A small gripper hangs from an air-driven wrist, and this piece closes the gripper's cylinder and joins it to the wrist's shaft. The gripper body is 30 x 24 mm with a 20 mm bore; its piston rises to 4 mm below the top face. Four M3 threads lie at ±11 by ±8 mm from the bore's axis. The shaft, on that axis, is 8 mm thick and ends 0.5 mm below the body's top plane; it has a flat, 3.5 mm from the axis, centred 4 mm above the plane and closed at both ends. Above the flat the shaft has a flange, 14 mm across, whose lower face is 8 mm above the plane. The wrist's case ends 9 mm above the plane. Air at 0.5 MPa comes by an M5 fitting from the side. The joint carries 0.5 N m and up to 140 N of pull. 400 a year.

Only 9 mm lies between body and wrist, so seal, air way and shaft joint must share one thin block. I mill it from 6061-T6, 8 mm thick and as wide as the body, which brings its top up to the shaft's flange and leaves 1 mm to the wrist's case.

A 19.94 mm spigot, 4 long, enters the bore and carries an O-ring groove; it ends where the piston stops. The spigot also lets the shaft's seat go 9 mm deep and still keep a 3 mm floor against the air.

An M4 set screw from the side bears on the flat and takes the 0.5 N m, and the flat's closed ends keep the gripper from dropping if the screw slackens a little.

The M5 port meets a 2 mm hole, 6.2 mm off the axis, that leads down through the spigot between seat and groove. The M3 heads are sunk 3.5 mm, clear of the wrist.

The part in CadQuery (millimetres):

```python
"""Gripper lid."""

import math
import cadquery as cq

CLEARANCE = {3: 3.4, 4: 4.5, 5: 5.5, 6: 6.6, 8: 9, 10: 11, 12: 13.5}  # ISO 273
DRILL_POINT = 140
LEAD_IN = 0.4


def corners(a, b):
    return [(a, b), (-a, b), (-a, -b), (a, -b)]


def point(r):
    """Length of a drill's point."""
    return r / math.tan(math.radians(DRILL_POINT / 2))


WRIST_SHAFT = 8
GRIP_W = 30
GRIP_D = 24
GRIP_TOP = 62
GRIP_LID_T = 8
GRIP_BORE = 20
GRIP_SCREWS = corners(11, 8)
GRIP_PISTON_Z = 52
GRIP_PISTON_H = 6
LID_SPIGOT, LID_AIR_X = GRIP_TOP - GRIP_PISTON_Z - GRIP_PISTON_H, 6.2  # the gripper's lid, from its underside
LID_GROOVE, LID_PILOT = (16.6, 0.7 - LID_SPIGOT, 2.65), GRIP_BORE - 0.06

# Plate with the bore for the wrist's shaft
plate = (
    cq.Workplane("XY")
    .rect(GRIP_W, GRIP_D)
    .extrude(GRIP_LID_T)
    .edges("|Z")
    .fillet(2)
)

# Spigot with its seal groove
groove_d, groove_z, groove_width = LID_GROOVE
spigot = (
    cq.Workplane("XZ")
    .polyline([
        (0, -LID_SPIGOT),
        (LID_PILOT / 2 - 0.3, -LID_SPIGOT),
        (LID_PILOT / 2, 0.3 - LID_SPIGOT),
        (LID_PILOT / 2, groove_z),
        (groove_d / 2, groove_z),
        (groove_d / 2, groove_z + groove_width),
        (LID_PILOT / 2, groove_z + groove_width),
        (LID_PILOT / 2, 0),
        (0, 0),
    ])
    .close()
    .revolve(360, (0, 0), (0, 1))
)

lid = (
    plate.union(spigot)
    .faces(">Z")
    .workplane(origin=(0, 0, GRIP_LID_T))
    .circle(WRIST_SHAFT / 2)
    .cutBlind(-9)
    .faces(">Z")
    .edges(cq.selectors.RadiusNthSelector(-1))
    .chamfer(LEAD_IN)
    .faces(">Z")
    .workplane(origin=(0, 0, GRIP_LID_T))
    .pushPoints(GRIP_SCREWS)
    .cboreHole(CLEARANCE[3], 6, 3.5)
)

# M4 set screw, through to the shaft
set_hole = (
    cq.Workplane("YZ", origin=(-GRIP_W / 2, 0, GRIP_LID_T / 2))
    .circle(4 / 2)
    .extrude((GRIP_W - WRIST_SHAFT) / 2 + 0.6)
)

# M5 air port: thread, core and drill point
port = (
    cq.Workplane("XZ", origin=(GRIP_W / 2, 0, GRIP_LID_T / 2))
    .polyline([
        (0, 0),
        (0, 2.5),
        (-5.5, 2.5),
        (-5.5, 2.1),
        (-8.5, 2.1),
        (-8.5 - point(2.1), 0),
    ])
    .close()
    .revolve(360, (0, 0), (1, 0))
)

# Air hole from the spigot's face up into the port
air_depth = LID_SPIGOT + GRIP_LID_T / 2 + 0.5
air_hole = (
    cq.Workplane("XZ", origin=(LID_AIR_X, 0, -LID_SPIGOT))
    .polyline([(0, 0), (1, 0), (1, air_depth), (0, air_depth + point(1))])
    .close()
    .revolve(360, (0, 0), (0, 1))
)

result = lid.cut(set_hole).cut(port).cut(air_hole)
```
